- Covers the steel floor on which a truck's driver stands, for grip and against vibration.
- Datum: the bay's rear left corner, x to the right, y forward.
- Floor: 550 mm in x and 430 in y, between steel walls. The rear right corner has a radius of 160.
- Foot pedal: screwed to the steel, not to this part. Its base is 140 by 80 and 5 thick, its corners rounded to a radius of 8, centred at (130, 250), with its long side along x.
- The rest of the floor is flat, with screw heads flush.
- Shoes, grit and some oil. It must not creep, curl or trip anyone.
- It is replaced when worn.
- 120 a year.

Natural rubber grips shoes and damps the floor's vibration. It swells in oil, which is accepted here because spills are small and the mat is a wearing part.

A thickness of 6 mm hides the pedal's base: 5 mm thick, it lies 1 mm below the mat's surface, so the base has no edge to trip on. The opening for it is 146 by 86 mm, 3 mm clear all round, and the pedal stays on solid steel.

The outline follows the walls with a gap of 4 mm. Cut rubber varies a little in size, and a mat that touched the walls would buckle. The rear right corner has a radius of 156 to keep the same gap.

It is glued down over its whole area, so it can't creep or curl. At this quantity it is laser-cut from sheet, with no tool to pay for.

The part in OpenSCAD (millimetres):

```openscad
/* Floor mat. The bay's rear left corner lies at (-25, 20), and the mat's underside on z = 0. */

$fn = 360;

HALF = 545;
CORNER = 180;
HEAVY = 20;
BAY_DEPTH = 450;
BAY_LEFT = -25;
MAT_T = 6;
PEDAL_AT = [105, 270];

module window(centre, width, height, r) {
    translate(centre)
        offset(r = r)
            square([width - 2 * r, height - 2 * r], center = true);
}

module floor_outline(gap = 0) {
    left = BAY_LEFT + gap;
    right = HALF - HEAVY - gap;
    front = HEAVY + gap;
    back = BAY_DEPTH - gap;
    r = CORNER - HEAVY - gap;

    hull() {
        polygon([
            [left, front],
            [right - r, front],
            [right, front + r],
            [right, back],
            [left, back]
        ]);
        translate([right - r, front + r])
            circle(r);
    }
}

linear_extrude(MAT_T)
    difference() {
        floor_outline(4);
        window(PEDAL_AT, 146, 86, 10);
    }
```
